- Closes the front of an air duct, so that a fan cools a lamp without blowing over a warm microplate beside it.
- Datum: the deck's top, at the left face of an upright wall. The wall is 8 mm thick, and its front edge ends where this part begins.
- To the right, a housing wall stands 101 mm from the datum. Above, the housing's roof is 83 mm up. Their inside corner has a 2 mm radius.
- The housing is bent sheet and may be 0.5 mm out. It is lowered into place after this part.
- Air pressure: a few pascals. Air warm from the lamp.
- The part must not rattle or shed fibres.
- One per machine, 400 a year.

A rigid plate would need a gap to the housing, and the gap would leak. Closed-cell foam can be cut oversize and squeezed instead, and it sheds no fibres.

I make it 102 mm wide and 84 mm high, 1 mm over the opening at the right and at the top. That takes up the housing's 0.5 mm error with squeeze to spare. The upper right corner is rounded to 3 mm to follow the bend and let the housing slide over. The left edge is flush with the wall's far face, so the foam overlaps the wall's whole 8 mm front edge and can be bonded to it.

A thickness of 12 mm lets it stand by itself while the housing comes down. A steel-rule die cuts it in one stroke and costs little.

CAD program (FreeCAD, mm):

```python
"""Front dam, drawn where it stands in the machine: the brief's datum is at x = 749, z = 80, and the wall's front edge at y = 200."""

import FreeCAD as App
import Part
from FreeCAD import Vector

SHEET = 2  # thickness and inside bend radius of all covers
DECK_Z = 80
HOUSING_X = (515, 852)
HOUSING_Z = 165
OPTICS_X = 749
OPTICS_Y = (200, 305)
DAM_T = 12
DAM_SQUEEZE = 1

right, top = HOUSING_X[1] - SHEET + DAM_SQUEEZE, HOUSING_Z - SHEET + DAM_SQUEEZE
dam = Part.makeBox(right - OPTICS_X, DAM_T, top - DECK_Z, Vector(OPTICS_X, OPTICS_Y[0] - DAM_T, DECK_Z))
corner = [e for e in dam.Edges if abs(e.CenterOfMass.x - right) < 1e-6 and abs(e.CenterOfMass.z - top) < 1e-6]
dam = dam.makeFillet(3, corner)

result = dam
Part.show(result)
```
